- Clamps the rubber rim of a shaft bellows onto a plastic tub floor, watertight.
- Datum: the top of the floor's round collar, z = 0. The collar is 80.3 to 86.7 mm in diameter.
- The rubber rim is 3 mm thick, reaches 45 mm of radius and must end up 2.25 mm thick. It pushes back with roughly 750 N in all.
- Eight bosses for 4.2 mm screws stand on a 100 mm circle, with their tops at z = 2.25.
- Inside, the bellows' fold rises to z = 13 and reaches 37 mm of radius. It must stay free to move.
- Overhead, a basket's ribs turn from 63 mm of radius outward, down to z = 13 when loaded.
- Soapy water.
- 200,000 a year.

The bosses set the squeeze, so the ring only has to be flat and stiff. It seats on them at z = 2.25 whatever the screwdriver does, and the rubber can't be crushed.

PP is enough: the rubber pushes with only about 750 / 8 = 94 N per screw, and the ring can't rust. The plate is 3 mm thick, from 81 to 114 mm in diameter, with eight 4.8 mm holes.

The screws are 38 mm apart, and a flat plastic plate would lift between them and leak. So a collar about 2.4 mm thick stands 6 mm above the plate along its inner edge, right over the rubber, where the lift would start. It also leaves more than 3 mm to the fold of the bellows.

The outer edge stops at 57 mm of radius, inside the turning ribs. The part is injection moulded, parted at its clamping face.

The part in FreeCAD (millimetres):

```python
"""Seal ring. z = 0 is its clamping face, which lies at z = 2.25 above the brief's datum."""

import math
import FreeCAD as App
import Part
from FreeCAD import Vector

WALL = 3
CLEAR = {3.5: 4, 4.2: 4.8, 4.8: 5.4, 6.3: 7}
SEAL_HOLE_R = 40
SEAL_BOLT_R = 50
SEAL_SCREWS = 8


def tan(angle):
    return math.tan(math.radians(angle))


def ring(inner_d, outer_d, z0, z1, angle):
    """A collar that thins by the draft on both sides from z0 toward z1."""
    height = z1 - z0
    lean = height * tan(angle)
    base = Vector(0, 0, z0)
    outer = Part.makeCone(outer_d / 2, outer_d / 2 - lean, height, base)
    inner = Part.makeCone(inner_d / 2, inner_d / 2 + lean, height, base)
    return outer.cut(inner)


clamp = Part.makeCylinder(SEAL_BOLT_R + 7, WALL)
clamp = clamp.cut(Part.makeCylinder(SEAL_HOLE_R + 0.5, WALL + 2, Vector(0, 0, -1)))
for i in range(SEAL_SCREWS):
    angle = math.radians((180 + 360 * i) / SEAL_SCREWS)
    at = Vector(SEAL_BOLT_R * math.cos(angle), SEAL_BOLT_R * math.sin(angle), -1)
    clamp = clamp.cut(Part.makeCylinder(CLEAR[4.2] / 2, WALL + 2, at))
clamp = clamp.fuse(ring(2 * SEAL_HOLE_R + 1.2, 2 * SEAL_HOLE_R + 6, WALL - 1, WALL + 6, angle=1))

result = clamp.removeSplitter()
Part.show(result)
```
